Please draw the pipe that sets the water level in our bait tank. Water spills into its top, up to 10 L/min, and runs down through the floor. The owner takes it out by hand to empty the tank.

Datum is the upper face of the drain flange in the floor. The lip must stand 278 mm above it. The flange has a plain bore, 27.3 mm at 1.5 mm deep and 27.2 mm at 5.2 mm. Below that is a 3/4-14 NPSM thread, 26.3 mm major diameter, to 17 mm deep. Seal with the 24 x 2 mm O-ring that the kit already uses.

A bait screen pushes over the top: its skirt is 14 mm long with a bore of 32.8 to 33.1 mm, and two inner beads, 10 mm below the lip, reach in to 31.5 mm diameter.

Sea water, 5,000 a year. Our moulds cannot form threads.

A long pipe has to leave its core, so the bore tapers from 26.4 mm at the lip to 17.6 mm at the foot. The outside grows from 26.3 to 32.4 mm, which suits the screen's skirt and leaves a 3 mm wall at the top. Even the narrow end has 243 mm², so 10 L/min runs at only 0.7 m/s.

I mould it in PVC, which stands sea water, and cut the foot's thread afterwards. The thread is 8.5 mm long, nearly five turns: enough to hold, and quick to undo.

Above it, a 24 mm neck carries the O-ring. In the 27.26 mm bore there, the 2 mm cord has 1.63 mm of room, a squeeze of 18%. A 31 mm collar lands on the flange and ends the turning, so the lip always comes to the same height.

A shallow groove 10 mm below the lip takes the screen's beads.

The part in CadQuery (millimetres):

```python
"""Standpipe."""

import cadquery as cq

PIPE_D = 26.3
PIPE_L, PIPE_TOP, PIPE_COLLAR = 278, 32.4, 31
PIPE_WALL = 3
PIPE_BORE = 17.6
PIPE_FOOT = 13
SCREEN_SEAT = 14
SCREEN_BEAD = 10
PORT_RING = (24, 2)
PORT_LEAD = 1.5
PORT_GLAND = 4.5


def revolved(*profile):
    """Revolves a profile of (diameter, height) points about z."""
    points = [(d / 2, z) for d, z in profile]
    return cq.Workplane("XZ").polyline(points).close().revolve(360, (0, 0), (0, 1))


def port_plug(collar, length):
    """A 3/4-14 NPSM plug under a collar, with a neck for its O-ring."""
    return revolved((0, 2.5), (collar, 2.5), (collar, 0), (PIPE_D + 0.6, 0), (PIPE_D + 0.6, -PORT_LEAD),
                    (PORT_RING[0], -PORT_LEAD - 0.1), (PORT_RING[0], -PORT_GLAND), (PIPE_D, -PORT_GLAND - 0.5),
                    (PIPE_D, 0.6 - length), (PIPE_D - 2.4, -length), (0, -length))


bead = PIPE_L - SCREEN_BEAD
pipe = (
    revolved((0, 0), (PIPE_D, 0), (PIPE_TOP, PIPE_L - SCREEN_SEAT), (PIPE_TOP - 0.3, PIPE_L), (0, PIPE_L))
    .union(port_plug(PIPE_COLLAR, PIPE_FOOT))
    .cut(revolved((0, -PIPE_FOOT), (PIPE_BORE, -PIPE_FOOT), (PIPE_TOP - 2 * PIPE_WALL, PIPE_L), (0, PIPE_L)))
    # groove for the screen's bead
    .cut(revolved((PIPE_TOP + 0.2, bead - 2), (PIPE_TOP - 1.3, bead), (PIPE_TOP + 0.2, bead + 1.3)))
)

result = pipe
```
